Where a robot's upper arm tube meets a joint, screw heads and a step are left open. A two-piece cover hides them; this is one half, and both are the same.

Heights along the tube, from the joint's Ø115 rim:

- Flange: Ø108, its top at 3 mm.
- On it, ten M4 socket heads, Ø7 and 4 mm high, evenly spaced on a 98 mm circle, the nearest 18° either side of the half's middle.
- Tube: Ø87, from 3 mm upward.
- Fixing: two M3 threads in the flange's top at 49 mm radius, 75° either side of the half's middle; M3 x 8 screws with Ø5.5 heads.
- The cover goes on after the tube and must come off for service.
- No ledge that could catch a sleeve; knocks from people.

8,000 halves are needed each year.

I mould the half in PC-ABS, drawn along the tube's axis. The shape suits that: it narrows all the way, from 57.5 mm radius at the joint's rim to 46 mm at 28 mm height, where the top edge's rounding begins, in one smooth curve, broken only by the two screw wells.

The wall is 2.1 mm at the foot and just below the rounded top edge, and about 2 mm in the curve. At the top that leaves 0.2 mm to the tube, and the foot clears both flange and screw heads. But with a square edge the top end would stand 2.3 mm out from the tube, and that ledge can catch a sleeve. So its outer edge is rounded to 2 mm radius, which leaves a square step of only 0.5 mm.

Each M3 screw goes down a well, Ø6.2 at the bottom, to a 2 mm floor that rests on the flange. The wells' bosses fit between the M4 heads and join the outer wall.

The faces where the halves meet have 0.6° of draft, as upright ones would drag in the mould. Each face is cut back by 0.02 mm at the foot, rising evenly to 0.33 mm at the top. The joint is then nearly closed at the foot and 0.7 mm open at the top.

The model, in build123d:

```python
"""Collar half. z = 0 is the joint's rim; z runs up the tube, x through the half's middle."""

import math
from functools import cache
from build123d import *

CLEARANCE = {2: 2.4, 3: 3.4, 4: 4.5}
DRAFT = 1
RECESS = 3.5  # how deep the arm's flange sits below the joint's rim
ARM_FLANGE = 6.5
COLLAR = ((57.5, 0), (56.2, 8), (53.6, 13.5), (50, 18.5), (47, 24), (45.8, 30))
COLLAR_WALL, COLLAR_CIRCLE, COLLAR_SCREWS, COLLAR_WELL, COLLAR_FLOOR = 2.1, 49, (75, -75), 6.2, 2


def polar(r, angle):
    return r * math.cos(math.radians(angle)), r * math.sin(math.radians(angle))


def lean(length, angle=DRAFT):
    return length * math.tan(math.radians(angle))


def collar_screws():
    return [polar(COLLAR_CIRCLE, half + a) for half in (0, 180) for a in COLLAR_SCREWS]


def collar_section(inset):
    """The solid under the collar's outer face (inset 0) or its inner one."""
    rows = [(r - inset * (1.15 if 10 < z < 20 else 1), z) for r, z in COLLAR]
    with BuildSketch(Plane.XZ) as half:
        with BuildLine():
            Spline(*rows, tangents=((-0.05, 1), (-0.1, 1)))
            Polyline(rows[-1], (0, rows[-1][1]), (0, 0), rows[0])
        make_face()
    return half.sketch.rotate(Axis.Z, -90)


COLLAR_SEAT = ARM_FLANGE - RECESS


@cache
def collar_skin():
    high = COLLAR[-1][1]
    with BuildPart() as skin:
        revolve(collar_section(0), Axis.Z, 180)
        fillet(skin.edges().filter_by(GeomType.CIRCLE).sort_by(Axis.Z)[-1], 2)  # a square top edge could catch a sleeve
        split(bisect_by=Plane.YZ.rotated((0, 0.6, 0)).offset(0.02), keep=Keep.TOP)  # draft on the butt faces, which part toward the top
        with BuildSketch(Plane.XY.offset(high)):
            with Locations(*collar_screws()[:2]):
                Circle(COLLAR_WELL / 2 + lean(high - COLLAR_SEAT - COLLAR_FLOOR, 0.6))
        extrude(amount=COLLAR_SEAT + COLLAR_FLOOR - high, taper=0.6, mode=Mode.SUBTRACT)
    return skin.part


@cache
def collar_room():
    high = COLLAR[-1][1]
    with BuildPart() as room:
        revolve(collar_section(COLLAR_WALL), Axis.Z, 180)
        with BuildSketch(Plane.XY.offset(high)):
            for angle in COLLAR_SCREWS:
                with Locations(polar(COLLAR_CIRCLE + 4, angle)):
                    SlotCenterToCenter(8, COLLAR_WELL + 4, rotation=angle)
        extrude(amount=COLLAR_SEAT - high, taper=DRAFT, mode=Mode.SUBTRACT)
        with BuildSketch(Plane.XY.offset(COLLAR_SEAT)):
            with Locations(*collar_screws()[:2]):
                Circle(CLEARANCE[3] / 2 + 0.1)
        extrude(amount=COLLAR_FLOOR)
    return room.part


with BuildPart() as collar:
    add(collar_skin())
    add(collar_room(), mode=Mode.SUBTRACT)

result = collar.part
```
